A ball screw is fixed at its motor end; this support carries the other. The screw can grow by 0.5 mm when warm and must not be pushed. Nor may the support force it sideways, since it is aligned by running the nut close and is tightened only then.

From the screw's axis and the face toward the nut: a ball bearing, 42 mm outside and 12 wide, sits on the journal from 18 to 30 mm in, with a 27 mm circlip behind it. When the end buffers are squeezed, the nut's 40 mm tail comes up to 7 mm past the face. The buffers strike at ±40, 21 below the axis, with 7.3 kN together.

The body's pads lie 40 below, with a 70 mm trough between them, at least 4 deep. M6 threads are at ±42, 7 and 27 along, and 6 mm dowels at ±42, 17 along. The carriage's tunnel is 110 wide and 33 above the axis. The bellows pass over the support too, and their folds reach down to 31.8 above the axis. Quantity: 400 a year.

Two freedoms shape this block: along the screw for heat, and sideways for alignment.

For heat, the 42 mm seat is 31 mm deep, so the bearing stops 1 mm short of the shoulder and can slide by twice the expected growth. The deep seat also lets the nut's tail in. It enters 7 mm of the 18 mm in front of the bearing, with 1 mm all round. A 37 mm hole behind the shoulder clears the circlip.

For alignment, the tongue is 69.8 mm wide in the 70 mm trough, and the dowels stand in slots across the axis. The support can move 0.1 mm each way until its four M6 screws are tight. Lengthwise the dowels hold it against the buffers.

It is milled from 6061-T6 and black anodised, 34 mm long and 104 mm wide. The top narrows to 60 mm and stays 3 mm below the tunnel's roof and 1.8 mm below the bellows.

The part in build123d (millimetres):

```python
"""Floating support."""

from build123d import *

CLEARANCE = {3: 3.4, 4: 4.5, 5: 5.5, 6: 6.6, 8: 9}
DOWEL_D = 6
DOWEL_HOLE = 9
DOWEL_DRILL, DOWEL_PAST = 5.8, 1
DOWEL_SLOT_W, DOWEL_PLAY = DOWEL_D + 0.03, 0.5  # a slot in which a dowel locates in one direction only, and its play each way along it
LEAD_IN = 0.5
AXIS_Z = 80  # the screw above the body's underside, from which PAD_Z counts too
SLOT_PITCH = 42
PAD_Z = 40
PAD_X = SLOT_PITCH
TROUGH_W = 70
BEARING_D = 42
SUPPORT_W, SUPPORT_CROWN, SUPPORT_R, SUPPORT_CORNER = 104, 30, 6.5, 5
TONGUE_H, TONGUE_W = 3, TROUGH_W - 0.2  # 0.1 of room a side, in which the floating support follows the screw until it is tightened
FLOATING_L = 34
FLOATING_SEAT = 31
FLOATING_LIP_D = 37
SUPPORT_SCREW_END = 7  # four screws hold the support down; two dowels between them take the buffers' blow


def support_screws(length):
    return (SUPPORT_SCREW_END, length - SUPPORT_SCREW_END)


HIGH = (Align.CENTER, Align.CENTER, Align.MAX)


def dowel_slot():
    """A slot along X for a dowel at each current location."""
    Box(2 * DOWEL_PLAY, DOWEL_SLOT_W, DOWEL_HOLE, align=HIGH, mode=Mode.SUBTRACT)
    with GridLocations(2 * DOWEL_PLAY, 1, 2, 1):
        Hole(DOWEL_SLOT_W / 2, DOWEL_HOLE)
    Hole(DOWEL_DRILL / 2, DOWEL_HOLE + DOWEL_PAST)


def facing(way, points, along=None):
    """Locations at these points whose holes are drilled from that side."""
    return Locations(*[Plane(origin=p, x_dir=along, z_dir=way).location for p in points])


def mirrored(half):
    return half + [(-x, y) for x, y in reversed(half) if x]


SUPPORT_OUTLINE = mirrored([(SUPPORT_W / 2, PAD_Z - TONGUE_H - AXIS_Z), (SUPPORT_W / 2, 0), (SUPPORT_CROWN, 0), (SUPPORT_CROWN, SUPPORT_CROWN - SUPPORT_CORNER), (SUPPORT_CROWN - SUPPORT_CORNER, SUPPORT_CROWN)])


def support_block(length):
    with BuildPart() as block:
        with BuildSketch() as outline:
            Polygon(*SUPPORT_OUTLINE, align=None)
            fillet(outline.vertices().filter_by(lambda v: abs(v.Y) < 0.1 and abs(v.X) < SUPPORT_W / 2 - 1), SUPPORT_R)
            with Locations(*[(k * (SUPPORT_W + TONGUE_W) / 4, PAD_Z - AXIS_Z - TONGUE_H / 2) for k in (-1, 1)]):  # leaves the tongue that keeps it within the trough
                Rectangle((SUPPORT_W - TONGUE_W) / 2, TONGUE_H, mode=Mode.SUBTRACT)
        extrude(amount=-length)
        with facing((0, 1, 0), [(x, 0, -s) for x in (-PAD_X, PAD_X) for s in support_screws(length)]):
            Hole(CLEARANCE[6] / 2)
        with facing((0, -1, 0), [(x, PAD_Z - AXIS_Z, -length / 2) for x in (-PAD_X, PAD_X)], (1, 0, 0)):
            dowel_slot()
    return block.part


with BuildPart() as support:
    add(support_block(FLOATING_L))
    CounterSinkHole(BEARING_D / 2, BEARING_D / 2 + LEAD_IN, FLOATING_SEAT, 90)
    Hole(FLOATING_LIP_D / 2)

result = support.part
```
